Someone reaching through the cart's deck windows could touch a turning shaft on the rear lift bed. Design the guard over it. The shaft's axis lies 40 mm above the bed's flat top. On it run two couplings, 40 mm across. The housings at the two ends of this stretch are 260 mm apart, face to face. Both are 80 mm high, and the shaft between them is 16 mm thick. The gearbox reaches 40 mm to each side of the axis. The jack, at the left seen from the outboard side, reaches only 19 mm past the axis on the inboard side, and its upright corners are rounded by 6 mm.

Measured from the middle of that stretch, the bed has two M5 threads at ±115 mm along the shaft, both 45.5 mm to the outboard side of the axis. On that side the bed's top ends 56 mm from the axis. Hands come from above and from the sides, and no finger should get in at any edge. The guard must come off upward, with only those two screws undone, for work on the couplings. 200 a year, indoors.

Both threads lie on one side, so the guard is a bent channel with a single foot. It is 1.5 mm DC01, laser cut, bent four times with 1.5 mm inside radius, and zinc plated.

At 256 mm long it leaves 2 mm at each housing. The foot is 20 mm wide and ends 54.5 mm from the axis, still on the bed. From it a wall rises to 69 mm, which leaves 7.5 mm over the couplings. The roof is 60 mm wide, and the far wall comes down again to 2 mm above the bed. That gap is too small for a finger and saves a second foot with its screws.

The channel sits 4.5 mm off the shaft's axis, toward the foot. Inside, the couplings have 4 mm of room on the far side and 13 mm on the near one. Two 5.5 mm holes in the foot match the threads, and the whole guard lifts straight off.

A plain far wall doesn't keep fingers out at the jack's end. It stands 5 mm outside the jack's side there, and at the rounded corner this leaves an upright slot 7.6 mm wide, with the turning shaft about 10 mm behind it. So the far wall has a lip at that end (+x in the program), flush with the guard's end and bent square inward to 12 mm from the axis, from 2 to 64 mm above the bed. That leaves no gap over 4 mm, and the lip still lifts past the shaft with 4 mm to spare. A notch 2 mm high parts it from the roof's bend. The lip is bent first, and the punch for the bend above it stops short of it.

CAD program (FreeCAD, mm):

```python
"""Long hood."""

import FreeCAD as App
import Part
from FreeCAD import Vector

SIDES = (-1, 1)  # left, right
CLEAR = {3: 3.4, 4: 4.5, 5: 5.5, 6: 6.6, 8: 9, 10: 11, 12: 13.5}  # ISO 273 clearance holes
JACK_X = 260
WORM_END = 82
GEARBOX_SIDE = 80
GEARBOX_END = 77
LINE_GAP = 16
GEARBOX_X = JACK_X - WORM_END - LINE_GAP - GEARBOX_END
HOOD_W, HOOD_H, HOOD_T, HOOD_FOOT, HOOD_SHIFT, HOOD_GAP = 60, 69, 1.5, 20, 4.5, 2
HOOD_SCREW_Y, HOOD_SCREW_IN = HOOD_SHIFT + HOOD_W / 2 + 11, 13
HOOD_LIP_IN, HOOD_LIP_TOP = 12, 64  # the lip at the jack's end: its edge from the shaft's axis, and its top above the bed
SHORT_HOOD_L = 2 * GEARBOX_X - GEARBOX_SIDE - 2 * HOOD_GAP
LONG_HOOD_L = SHORT_HOOD_L + 2 * GEARBOX_X


def hood_screws(length):
    return [(side * (length / 2 - HOOD_SCREW_IN), HOOD_SCREW_Y) for side in SIDES]


def strip(points, t, r):
    """Section of bent sheet: one face runs through the points, the metal lies to their left, and bends have the inside radius r."""
    spots = [Vector(x, y, 0) for x, y in points]
    ways = [(b - a).normalize() for a, b in zip(spots, spots[1:])]
    lefts = [Vector(-way.y, way.x, 0) for way in ways]
    sides = []
    for shift in (0, t):  # the two faces of the sheet
        edges = []
        start = spots[0] + lefts[0] * shift
        for p, a, b in zip(spots[1:-1], lefts, lefts[1:]):
            offset = r + t if a.cross(b).z > 0 else -r  # from the points' face to the bend's centre
            centre = p + (a + b) * (offset / (1 + a.dot(b)))
            first, middle, last = [centre - v * (offset - shift) for v in (a, (a + b).normalize(), b)]
            edges.append(Part.LineSegment(start, first).toShape())
            edges.append(Part.Arc(first, middle, last).toShape())
            start = last
        edges.append(Part.LineSegment(start, spots[-1] + lefts[-1] * shift).toShape())
        sides.append(edges)
    head = Part.LineSegment(spots[0] + lefts[0] * t, spots[0]).toShape()
    tail = Part.LineSegment(spots[-1], spots[-1] + lefts[-1] * t).toShape()
    return Part.Face(Part.Wire(sides[0] + [tail] + sides[1][::-1] + [head]))


length = LONG_HOOD_L

near, far = HOOD_SHIFT + HOOD_W / 2, HOOD_SHIFT - HOOD_W / 2
section = strip([(near + HOOD_FOOT, HOOD_T), (near, HOOD_T), (near, HOOD_H), (far, HOOD_H), (far, 2)], HOOD_T, HOOD_T)
section.Placement = App.Placement(Vector(-length / 2, 0, 0), App.Rotation(Vector(1, 1, 1), 120))  # x along Y, y along Z
part = section.extrude(Vector(length, 0, 0))

# room for the lip's bend, and a notch between it and the roof's
part = part.cut(Part.makeBox(6 * HOOD_T, 4 * HOOD_T, HOOD_H, Vector(length / 2 - 3 * HOOD_T, far - 2 * HOOD_T, -2 * HOOD_T)))

lip = strip([(length / 2 - 4 * HOOD_T, far), (length / 2, far), (length / 2, -HOOD_LIP_IN)], HOOD_T, HOOD_T)
lip.translate(Vector(0, 0, 2))
part = part.fuse(lip.extrude(Vector(0, 0, HOOD_LIP_TOP - 2))).removeSplitter()  # keeps fingers out beside the jack's rounded corner

for x, y in hood_screws(length):
    part = part.cut(Part.makeCylinder(CLEAR[5] / 2, HOOD_T + 2, Vector(x, y, -1)))

result = part
Part.show(result)
```
